This is the outer side wall of the housing over a laser gantry's right end. With y from the cabinet's front and z from the floor, it runs from y = −115 to 1,420 and stands on a ledge at z = 840, which has M4 threads 18 mm inboard of its outer face at y = 200, 765 and 1,330. Its top follows a cover: z = 1,103 at the front, rising to 1,140 at y = 95, then level.

A 1,250 × 218 mm service door, centred at y = 757.5, z = 986.5, folds down on two hinges, whose M6 screw pairs are 36 mm apart, centred 450 mm either side of the door's middle at z = 858. The operator at the front needs a stop button, key switch and start button, all for 22 mm holes; the key switch has a lug at its top. Sixty a year.

One sheet of 1.5 mm DC01 makes the wall, laser-cut and folded once. The fold turns a 30 mm flange inward at the bottom, which stands on the ledge and stiffens the narrow strip under the door. Its three holes are 5.5 mm for M4 screws, to take up welding error.

The door opening is 1,255 × 223 mm, a 2.5 mm gap all round. Below it 35 mm of wall remains, enough for the hinges. Thin sheet can't hold an M6 thread, so four 8.7 mm holes take clinch nuts.

The switches stand in a column at y = −50, in the plain area before the door. The stop is highest, at z = 1,030, with 70 mm to the key switch so that its 40 mm head is struck alone. Start is lowest, at 900. A 3.2 mm notch keeps the key switch from turning.

The model, in CadQuery:

```python
"""Right hood wall."""

import cadquery as cq

SHEET = 1.5
CLEAR = {3: 3.4, 4: 4.5, 5: 5.5, 6: 6.6, 8: 9, 14: 15}  # clearance holes
CLINCH = {3: 4.2, 4: 5.4, 5: 6.4, 6: 8.7}  # holes for self-clinching nuts


def row(count, pitch, middle=0):
    return [middle + (k - (count - 1) / 2) * pitch for k in range(count)]


IN_X = 980
OUT_X = 1255
NOSE_Y = -115
WALL_Y = 1420
SEAM_Z = 840
NOSE_Z = 1103
TOP_Z = 1140
SLOPE_Y = 95
LEDGE = 30
HOOD = [(NOSE_Y, SEAM_Z), (NOSE_Y, NOSE_Z), (SLOPE_Y, TOP_Z), (WALL_Y, TOP_Z), (WALL_Y, SEAM_Z)]
OUTRIGGER_YS, LEDGE_SCREW_X = (200, 765, 1330), 1237
HOOD_DOOR = (1250, 218)
HOOD_DOOR_AT = (757.5, 986.5)
HOOD_HINGES, DOOR_GAP = row(2, 900, HOOD_DOOR_AT[0]), 2.5
HOOD_HINGE_Z = HOOD_DOOR_AT[1] - (HOOD_DOOR[1] + DOOR_GAP) / 2
STOP_AT, KEY_AT, START_AT, SWITCH_HOLE = (-50, 1030), (-50, 960), (-50, 900), 22.5

TORQUE_PX = 36  # screw pitch across the pin
TORQUE_PY = 36  # screw pitch along the pin

WIDTH = OUT_X - IN_X
side = cq.Workplane("YZ", origin=(IN_X, 0, 0))

# side view of the hood, with its nose rounded
hood = (
    side.polyline(HOOD).close().extrude(WIDTH)
    .edges("|X")
    .edges(cq.selectors.NearestToPointSelector(((IN_X + OUT_X) / 2, NOSE_Y, NOSE_Z)))
    .fillet(2 * SHEET)
)

door_opening = (
    side.center(*HOOD_DOOR_AT)
    .rect(HOOD_DOOR[0] + 2 * DOOR_GAP, HOOD_DOOR[1] + 2 * DOOR_GAP)
    .extrude(WIDTH)
    .edges("|X").fillet(2)
)

hinge_screws = [(y + v, HOOD_HINGE_Z - TORQUE_PX / 2) for y in HOOD_HINGES for v in row(2, TORQUE_PY)]

result = (
    # wall and ledge, bent from one sheet
    cq.Workplane("XZ", origin=(0, NOSE_Y, 0))
    .moveTo(OUT_X - LEDGE, SEAM_Z)
    .lineTo(OUT_X - 2 * SHEET, SEAM_Z)
    .tangentArcPoint((OUT_X, SEAM_Z + 2 * SHEET), relative=False)
    .lineTo(OUT_X, TOP_Z)
    .lineTo(OUT_X - SHEET, TOP_Z)
    .lineTo(OUT_X - SHEET, SEAM_Z + 2 * SHEET)
    .tangentArcPoint((OUT_X - 2 * SHEET, SEAM_Z + SHEET), relative=False)
    .lineTo(OUT_X - LEDGE, SEAM_Z + SHEET)
    .close()
    .extrude(NOSE_Y - WALL_Y)
    .intersect(hood)
    # notch at the foot of the nose
    .copyWorkplane(side)
    .moveTo(NOSE_Y + 2, SEAM_Z + 2).rect(4, 4).cutBlind(WIDTH)
    # ledge screws
    .copyWorkplane(cq.Workplane("XY", origin=(0, 0, SEAM_Z)))
    .pushPoints([(LEDGE_SCREW_X, y) for y in OUTRIGGER_YS])
    .circle(CLEAR[5] / 2).cutBlind(SHEET)
    # door and its hinges
    .cut(door_opening)
    .copyWorkplane(side)
    .pushPoints(hinge_screws).circle(CLINCH[6] / 2).cutBlind(WIDTH)
    # switches
    .copyWorkplane(side)
    .pushPoints([STOP_AT, KEY_AT, START_AT]).circle(SWITCH_HOLE / 2).cutBlind(WIDTH)
    .copyWorkplane(side)
    .moveTo(KEY_AT[0], KEY_AT[1] + 10).rect(3.2, 6).cutBlind(WIDTH)  # keys the switch
)
```
